Workshops check a tractor's brake accumulator pressure with a gauge that has an M12x1.5 stud. The manifold's test opening is M22x1.5. An adapter has to join the two and stay on the tractor for good.

- Manifold side, depths from the spot face: 30.5 mm spot face, O-ring recess 23.25 mm wide and 2.8 mm deep, M22x1.5 thread, hole 15.5 mm deep with an 8 mm oil passage at its end.
- Gauge side: flat-faced M12x1.5 port to DIN 3852-1, on the same axis, for a 12 mm long stud.
- Room: a round cap of 40 mm diameter stands beside it, 35.5 mm from axis to axis. The manifold's top edge is 16 mm from the adapter's axis.
- It must be tightened with a normal spanner.
- We need 3,000 a year.
- Pressure reaches 50 bar at most. Over the O-ring recess that is 5 MPa x 425 mm² = 2.1 kN. Mineral oil, -20 to 100 °C.

The neighbouring cap decides the outside. It leaves 35.5 - 20 = 15.5 mm from the adapter's axis. A 27 mm hexagon with sharp corners needs 15.6 mm and would touch. The adapter is therefore turned to 30 mm first, and the flats are milled into that, which rounds the corners and leaves about 0.5 mm. A 1 mm round collar stays under the flats.

The M22x1.5 stud is 11 mm long. Its 19.7 mm neck holds an O-ring of 2.2 mm cord, squeezed about 19% in the recess, and doubles as thread run-out.

The M12x1.5 thread runs right through. That gives 17.5 mm for the gauge's 12 mm stud, and the thread's bore is also the oil passage, so no second drilling is needed. The gauge seals on a flat face 25 mm wide, sunk 0.5 mm.

The neck is the weakest section: 2,100 N / 192 mm² = 11 MPa. Free-cutting steel carries that easily and threads cleanly; it is phosphated.

CAD program (OpenSCAD, mm):

```openscad
// Gauge adapter.

$fn = 96;

SPOT = 0.5;
STUD = 11;
NECK = 3;
NECK_UNDER = 2.3;
ADAPTER_D = 30;
ADAPTER_HEAD = 7;
ADAPTER_AF = 27;
ADAPTER_PORT = 12;
ADAPTER_SPOT = 25;
COLLAR = 1;
ADAPTER_THREAD = 22;

// Half the section of a round piece, from [diameter, z] points.
module section(points) {
    polygon([for (p = points) [p[0] / 2, p[1]]]);
}

// A threaded stud under z = 0, from its tip to its O-ring neck.
function stud(d, length = STUD) = [
    [d - 2, -length],
    [d, 1 - length],
    [d, -NECK],
    [d - NECK_UNDER, -NECK],
    [d - NECK_UNDER, 0]
];

// The waste around a hexagon, across flats af.
module round_hexagon(af) {
    difference() {
        circle(r = af);
        circle(r = af / 2 / cos(30), $fn = 6);
    }
}

floor_z = ADAPTER_HEAD - SPOT;

// port M12x1.5, DIN 3852-1
difference() {
    rotate_extrude()
        section(concat(
            [[ADAPTER_PORT, -STUD]],
            stud(ADAPTER_THREAD),
            [
                [ADAPTER_D, 0],
                [ADAPTER_D, ADAPTER_HEAD - 1],
                [ADAPTER_AF - 0.5, ADAPTER_HEAD],
                [ADAPTER_SPOT, ADAPTER_HEAD],
                [ADAPTER_SPOT, floor_z],
                [ADAPTER_PORT + 0.6, floor_z],
                [ADAPTER_PORT, floor_z - 0.3]
            ]
        ));
    translate([0, 0, COLLAR])
        linear_extrude(ADAPTER_HEAD)
            round_hexagon(ADAPTER_AF);
}
```
